Twelve small magnets in a drone motor need a part round them that closes their magnetic circuit and holds them at up to 45,000 rpm. Each weighs 0.053 g, and their backs lie on a 14.56 mm circle, glued. The part hangs from an aluminium bell, 15.8 mm across, whose 14.58 mm spigot enters it by 0.8 mm, with short teeth 1 mm further; below the joint face the magnets occupy 0.8 to 3.1 mm, and fixed motor leads pass at 3.7 mm. It works outdoors, and 6,000 are made a year.

To carry flux the ring must be magnetic, and mild steel S235 does that cheaply. It is turned inside and out in one chucking from tube, so the wall is even and the rotor needs little balancing. Black nickel keeps off rust.

The bore is 14.6 mm: 0.01 mm a side for glue on the spigot and 0.02 mm behind the magnets. The outside matches the bell at 15.8 mm, which gives a 0.6 mm wall. At 3.2 mm high, the ring covers the magnets fully and stays 0.5 mm above the leads.

At 45,000 rpm each magnet presses outwards with 0.053 g x 6.7 mm x (4,712/s)² = 8 N, so the glue is in compression. Twelve of them pull the wall with 12 x 8 / 2π = 15 N over 1.9 mm², or 8 MPa. The ring's own spin adds about 10 MPa, still far below yield. Small chamfers ease the edges and lead in the spigot.

The part in CadQuery (millimetres):

```python
"""Flux ring. Z runs up the motor's axis; the joint face with the bell lies at Z = 6.9, and the ring hangs from it down to Z = 3.7."""

import cadquery as cq

BELL_D, RING_BORE = 15.8, 14.6
RING_Z = 3.7
SEAM_Z = 6.9
EDGE = 0.15

ring = (
    cq.Workplane("XY", origin=(0, 0, RING_Z))
    .circle(BELL_D / 2)
    .circle(RING_BORE / 2)
    .extrude(SEAM_Z - RING_Z)
)
ring = ring.edges("%CIRCLE").edges(cq.selectors.RadiusNthSelector(-1)).chamfer(EDGE)
ring = ring.faces(">Z").edges(cq.selectors.RadiusNthSelector(0)).chamfer(EDGE)

result = ring
```
